One washer design should serve four shaft ends on a robot arm, each with an M6 countersunk screw.

On three ends it clamps a bearing's inner ring of 25 mm bore, at the smallest 28.8 mm outside. The shaft stops 0.5 mm below the ring's face. The outer ring begins at 32.9 mm diameter and must not be touched, as it moves against the inner one. A cover lies 5 mm above the ring, so washer and screw head together must stay below that. On the fourth end it holds a gear with a 19 mm bore, whose shaft stops 1 mm below the gear's face. The screw may pull with 8 kN. The ends are greased or covered. With four on each arm and 300 arms, we need 1,200 a year.

The diameter has a narrow window: more than the 25 mm bore, less than 32.9 mm where the outer ring starts. At 30 mm the washer covers the whole of the smallest inner ring, 1.9 mm wide, and keeps about 1.5 mm from the moving part. That ring has π / 4 × (28.8² - 25²) = 161 mm², so 8 kN presses it with 50 MPa.

The head must vanish into the washer to clear the cover. An M6 countersink of 13.5 mm is 3.45 mm deep, so the washer is 4 mm thick: the head sits flush, and 1 mm stays free above it. It also bridges the sunken shaft end without touching it.

C45 is turned from bar, with hole and countersink made in the same chucking so that they are true to the rim. Tumbling breaks the edges, and blackening protects the steel where grease is thin.

The part in OpenSCAD (millimetres):

```openscad
// End washer.

$fn = 96;

END_WASHER = 30;
END_WASHER_T = 4;
CLEAR = 6.6;  // M6 clearance
SINK = 13.5;  // countersink diameter, 90 degrees

eps = 0.01;

// A through hole with a countersink, down along -z from its seat.
module countersunk_hole(d, depth, sink) {
    r = d / 2;
    rotate_extrude()
        polygon([
            [0, eps],
            [sink / 2 + eps, eps],
            [r, r - sink / 2],
            [r, -depth - eps],
            [0, -depth - eps]
        ]);
}

difference() {
    cylinder(d = END_WASHER, h = END_WASHER_T);
    translate([0, 0, END_WASHER_T])
        countersunk_hole(CLEAR, END_WASHER_T, SINK);
}
```
